- Hinge pin for a robot's plastic track, 320,000 a year.
- It passes through nine interleaved knuckles, 39 mm from the first face to the last.
- Five belong to one link: the first, where the pin enters, is 2.75 mm long with a 1.52 mm hole; the other four have 1.3 mm holes. The pin must hold fast in this link.
- Four belong to the next link, with 1.45 mm holes. They turn on the pin.
- Holes can be 0.4 mm out of line when the pin is pushed in by hand tool.
- The track pulls with up to 38 N.
- To mend a track, a pupil pushes the pin back out from the far end.
- Floors are damp at times.

Strength is no issue: a 1.2 mm shank cut at eight planes sees 38 / (8 × 1.13) = 4 MPa. Holding, finding the holes and rust decide the shape.

Stainless steel 304 wire answers the rust, and cold heading answers the quantity. The wire has the neck's size, 1.6 mm. Two blows draw the shank down to 1.2 mm and point it, a third forms the head, and then the neck is knurled.

The neck is 2 mm long and 0.08 mm larger than the first knuckle's hole, so its knurl bites there. A short cone leads it in. The rest of the shank slides through its own link and lets the next one turn.

The point narrows to 0.5 mm. In a 1.3 mm hole that forgives (1.3 - 0.5) / 2 = 0.4 mm of misalignment.

A head 2.4 mm across and 0.6 mm high stops the pin. The 39 mm length ends flush with the last knuckle, where a punch can push it out.

The model, in build123d:

```python
"""Track pin. The head bears on z = 0; the neck under it is knurled."""

from build123d import *

LOW = (Align.CENTER, Align.CENTER, Align.MIN)
HIGH = (Align.CENTER, Align.CENTER, Align.MAX)
PIN_D, PIN_L, PIN_HEAD_D, PIN_HEAD_H, PIN_EDGE = 1.2, 39, 2.4, 0.6, 0.2
POINT_D, POINT_L = 0.5, 0.8  # the point finds holes that are 0.4 out of line
NECK_D = 1.6
NECK_L = 2
NECK_CONE = 0.5

with BuildPart() as pin:
    Cylinder(PIN_D / 2, PIN_L - POINT_L, align=HIGH)
    with Locations((0, 0, -PIN_L)):
        Cone(POINT_D / 2, PIN_D / 2, POINT_L, align=LOW)
    Cylinder(NECK_D / 2, NECK_L, align=HIGH)
    with Locations((0, 0, -NECK_L)):
        Cone(PIN_D / 2, NECK_D / 2, NECK_CONE, align=HIGH)
    Cylinder(PIN_HEAD_D / 2, PIN_HEAD_H, align=LOW)
    fillet(pin.edges().sort_by(Axis.Z)[-1], PIN_EDGE)

result = pin.part
```
